Your piece joins the two stages of a gear reducer and turns freely on a fixed, hardened 3 mm pin. Measure from its lower end. Between 0.5 and 7.5 mm it drives a glass-filled nylon gear: module 0.8, 56 teeth, 20 degrees, profile shift −0.3, axis 27.2 mm away. Above that it carries and is driven by a plastic worm wheel, 6 mm wide and 30 mm across its pitch circle, with a 6.5 mm hexagonal hole; the wheel's underside belongs at 8.2 mm. The housing leaves 14.7 mm between its two end faces. Torque is 0.65 N m at stall and the speed about 330 rpm, in both directions. The case is greased once and never opened again. Yearly need: 200,000.

It has to be gear, coupling and bearing in one, without service. Sintered steel suits that: teeth and hexagon are pressed to shape, and oil in the pores lubricates the bore on its pin.

The centre distance gives 12 teeth. Unshifted, so few would be undercut; the limit is a shift of (17 − 12) / 17 = 0.29, so +0.3 avoids it and matches the gear's −0.3.

The teeth are 8.2 mm long, and their end is the shoulder for the worm wheel. The hexagon above measures 6.4 mm across flats, 7.4 over its corners. That lies inside the 8.1 mm root circle, so the piece presses in two plain levels. The total length of 14.4 mm leaves 0.3 mm of end play.

The bore is sized to 3.05 mm. At stall the tooth force is 0.65 / 0.0048 = 135 N along the pitch circle, or 135 / cos 20° = 144 N square to the flank. The worm wheel's teeth add 0.65 / 0.015 = 43 N, or 46 N square to theirs. Even if both pushed the same way, the bore would carry no more than 190 N, or 190 / (3.05 × 14.4) = 4.3 MPa averaged over it.

The model, in CadQuery:

```python
"""Pinion. Filled with oil, it runs on the pin; its hexagon carries the worm wheel."""

import math
import cadquery as cq

SPUR_M = 0.8
PINION_N = 12
SPUR_SHIFT = 0.3
BACKLASH = 0.1
WORM_Z, WORM_WHEEL_B, HEX_AF = 36.5, 6, 6.4
PINION_Z = 25.3
PINION_L = 14.4
PINION_B = WORM_Z - WORM_WHEEL_B / 2 - PINION_Z
PINION_BORE = 3.05


def teeth(module, count, shift=0):
    """A 20 degree involute wheel with a tooth on +x and rounded roots; each flank is one arc."""
    pitch = module * count / 2
    base, tip, root = pitch * math.cos(math.radians(20)), pitch + (1 + shift) * module, pitch - (1.25 - shift) * module
    thickness = (math.pi / 2 + 2 * shift * math.tan(math.radians(20))) * module - BACKLASH
    foot = max(base, root + 0.25 * module)
    middle = pitch + shift * module
    step = 2 * math.pi / count

    def involute(r):
        a = math.acos(base / r)
        return math.tan(a) - a

    def half(r):
        return thickness / (2 * pitch) + involute(pitch) - involute(r)

    def at(r, angle):
        return r * math.cos(angle), r * math.sin(angle)

    outline = cq.Workplane("XY").moveTo(*at(foot, -half(foot)))
    for k in range(count):
        a = k * step
        outline = (
            outline
            .threePointArc(at(middle, a - half(middle)), at(tip, a - half(tip)))
            .threePointArc(at(tip, a), at(tip, a + half(tip)))
            .threePointArc(at(middle, a + half(middle)), at(foot, a + half(foot)))
            .threePointArc(at(root, a + step / 2), at(foot, a + step - half(foot)))
        )
    return outline.close()


hexagon = (
    cq.Workplane("XY", origin=(0, 0, PINION_B))
    .polygon(6, HEX_AF / math.cos(math.radians(30)))
    .extrude(PINION_L - PINION_B)
)

pinion = (
    teeth(SPUR_M, PINION_N, shift=SPUR_SHIFT)
    .extrude(PINION_B)
    .union(hexagon)
    .faces(">Z").workplane(origin=(0, 0, PINION_L))
    .hole(PINION_BORE)
)

result = pinion
```
